A home robot's head turns on this plate. Heights count from the tops of four posts, tapped M3, at 54 mm to each side and 26 fore and aft of the pan axis. Two stacked 6805 bearings (37 outside, 7 wide each) stand on the axis from 7 to 21, under a retainer with three screws on a 23.5 mm radius. A gearmotor stands at 7, 32 mm to the left, with a 4 mm boss and two M1.6 screws 9 apart; an angle sensor with an M7 bush stands 33.6 mm to the right. The body shells fasten at 42 each side, 46 forward, 15 below, and at 22 each side, 57 rearward, 2.6 above; a cable clip sits at 6 right, 34 rearward, 22 below, and leads pass with plugs on. A hand forcing the head brings 1.7 N m of tilting moment; 3,000 a year.

So many seats at different heights would take several folded and machined pieces. One moulding in glass-filled nylon holds them all.

The plate is 2.5 mm thick with its top 7 mm above the posts. Bosses reach down to the posts, and 1.5 mm ribs join them. Long lugs go down to the front shell's screws, and short bosses take the rear ones.

The bearings stand in a ring on top, over a 33 mm hole that leaves a ledge under the outer race. With centres only 7 mm apart, 1.7 N m becomes about 240 N on each bearing, but that is just 0.9 MPa on the seat. Fit matters more: moulding draft would let the bearings rock, so the seat is moulded small and milled to 36.96 mm. Two 9 mm holes let leads through with their plugs on.

The part in build123d (millimetres):

```python
"""Neck plate. Its top face lies on z = 0 and the post tops on z = -7; x points left, y to the rear. DECK_Z, NECK_Z, CLIP_Z and the lugs' heights count from the floor."""

import math
from build123d import *

DRAFT = 0.75
PIN_DRAFT = 0.6
BOSS = 6.2
PILOT = 2.3
CLEAR = 3.4
PLATE = 2.5
SHEET = 2
PRESS = 0.04
PILOT_PLAY = 0.1
WHEEL_R = 30
CASE = [(-18, -18, 16), (4, -18, 18), (58, 1, 7), (61, 33, 6), (-18, 33, 6)]  # corners and their radii
DECK_Z = WHEEL_R + CASE[3][1]
DECK_TOP = DECK_Z + SHEET
POSTS = [(x, y) for x in (-54, 54) for y in (-26, 26)]
POST_D = 8
POST_L = 100
NECK_FOOT = DECK_TOP + POST_L
NECK_Z = NECK_FOOT + 7  # top of the neck plate
NECK_OUTLINE = [(50, -46), (61, -31), (61, 31), (28, 57)]  # left half
LEAD_HOLES, LEAD_HOLE = [(-24, 22.5), (24, 22.5)], 9  # the leads pass with their plugs
CLIP_AT = (-6, 34)
CLIP_Z = 143
CHEST_LUG, NAPE_LUG = (42, -46, 150), (22, 57, NECK_Z - 4.4)  # x, outer face, height of the hole
NECK_BEARING = (25, 37, 7)  # 6805
NECK_SEAT = NECK_BEARING[1] - PRESS
RETAINER_R = 23.5
RETAINER_ANGLE = 90
NECK_MODULE = 0.8
PAN_TEETH = 60
PAN_PINION = 20
SENSOR_TEETH = 24
PAN_MOTOR_X = NECK_MODULE * (PAN_TEETH + PAN_PINION) / 2
PAN_SENSOR_X = -NECK_MODULE * (PAN_TEETH + SENSOR_TEETH) / 2
N20_SCREWS = 9
N20_CLEAR = 1.8
N20_BOSS = 4
POT_BUSH = 7
DOWN = (Align.CENTER, Align.CENTER, Align.MAX)
UP = (Align.CENTER, Align.CENTER, Align.MIN)


def sin(degrees):
    return math.sin(math.radians(degrees))


def cos(degrees):
    return math.cos(math.radians(degrees))


def tan(degrees):
    return math.tan(math.radians(degrees))


def polar(radius, degrees):
    return radius * cos(degrees), radius * sin(degrees)


def pair(x, *rest):
    return [(-x, *rest), (x, *rest)]


def level(z):
    return Plane.XY.offset(z)


def across(y):
    """The upright plane at y, seen from the front: its coordinates are x and z."""
    return Plane.XZ.offset(-y)


def bosses(spots, start, end, d, draft=DRAFT, plane=across):
    """Drafted round bosses, d across at the level start and wider at the level end."""
    length = abs(end - start)
    way = (plane(end).origin - plane(start).origin).normalized()
    return [Solid.make_cone(d / 2, d / 2 + length * tan(draft), length, Plane(plane(start).from_local_coords(spot), z_dir=way)) for spot in spots]


def pilots(spots, mouth, end, d, plane=across):
    """Cored holes for thread-forming screws, d across at the level mouth and narrower at the level end."""
    return bosses(spots, mouth, end, d, -PIN_DRAFT, plane)


def ribs(spots, tip, root, width, height, plane=across):
    """Drafted ribs, width by height at the level tip and thicker at the level root."""
    grow = 2 * abs(root - tip) * tan(DRAFT)
    return [Solid.make_loft([plane(at) * Pos(spot) * Wire.make_rect(width + more, height + more) for at, more in ((tip, 0), (root, grow))]) for spot in spots]


def cornered(corners):
    """A polygon from (x, y, radius) corners."""
    with BuildSketch() as outline:
        Polygon(*(corner[:2] for corner in corners), align=None)
        for x, y, radius in corners:
            if radius:
                fillet(outline.vertices().sort_by_distance((x, y, 0))[0], radius)
    return outline.sketch


def both_halves(half, radius):
    return cornered([(x, y, radius) for x, y in half] + [(-x, y, radius) for x, y in reversed(half)])


def ring_of(radius, count, start=0):
    return [polar(radius, start + k * 360 / count) for k in range(count)]


RETAINER_SCREWS = ring_of(RETAINER_R, 3, RETAINER_ANGLE)

bore, seat, width = NECK_BEARING
foot = NECK_FOOT - NECK_Z
with BuildPart() as plate:
    extrude(both_halves(NECK_OUTLINE, 4), -PLATE)
    add(bosses([(0, 0)], 2 * width, 0, seat + 4.4, plane=level) + bosses(RETAINER_SCREWS, 2 * width, 0, BOSS - 0.4, plane=level))
    add(bosses(POSTS, foot, -PLATE, POST_D, plane=level) + bosses([CLIP_AT], CLIP_Z - NECK_Z, -PLATE, BOSS, plane=level))
    add(ribs([(0, POSTS[0][1]), (0, POSTS[1][1] + 3)], foot + 0.5, -PLATE, 2 * POSTS[2][0] + 2, 1.5, plane=level) + ribs(pair(POSTS[2][0], 0), foot + 0.5, -PLATE, 1.5, 2 * POSTS[1][1], plane=level))
    x, outer, hole = CHEST_LUG
    for side in (-x, x):
        for z, more in ((hole - NECK_Z - 5, 0), (-PLATE, 0.6)):
            with BuildSketch(level(z)):
                with Locations((side, outer)):
                    Rectangle(10 + more, PLATE + more, align=(Align.CENTER, Align.MIN))
        loft(ruled=True)
    with BuildSketch(across(outer)):
        with Locations(*pair(x, hole - NECK_Z)):
            Circle(CLEAR / 2)
    extrude(amount=-2 * PLATE, mode=Mode.SUBTRACT)
    x, outer, hole = NAPE_LUG
    with BuildSketch(across(outer)):
        with Locations(*pair(x, hole - NECK_Z)):
            Circle(BOSS / 2)
            Trapezoid(BOSS + 0.2, 2.5, 88, rotation=180, align=(Align.CENTER, Align.MAX))
            Circle(PILOT / 2, mode=Mode.SUBTRACT)
    extrude(amount=9)
    Cylinder(NECK_SEAT / 2, 2 * width, align=UP, mode=Mode.SUBTRACT)
    with Locations((0, 0, 2 * width)):
        Cone(seat / 2 - 0.5, seat / 2 + 0.5, 1, align=DOWN, mode=Mode.SUBTRACT)
    add(pilots(RETAINER_SCREWS, 2 * width, 0, PILOT, level), mode=Mode.SUBTRACT)
    add(pilots([CLIP_AT], CLIP_Z - NECK_Z, CLIP_Z - NECK_Z + 11, PILOT, level) + pilots([CLIP_AT], 0, CLIP_Z - NECK_Z + 13.5, CLEAR, level), mode=Mode.SUBTRACT)
    for spots, d in (([(0, 0)], seat - 4), (POSTS, CLEAR), (LEAD_HOLES, LEAD_HOLE), ([(PAN_SENSOR_X, 0)], POT_BUSH + PILOT_PLAY),
                     ([(PAN_MOTOR_X, 0)], N20_BOSS + PILOT_PLAY), ([(PAN_MOTOR_X, way * N20_SCREWS / 2) for way in (-1, 1)], N20_CLEAR)):
        with Locations(*spots):
            Hole(d / 2)

result = plate.part
```
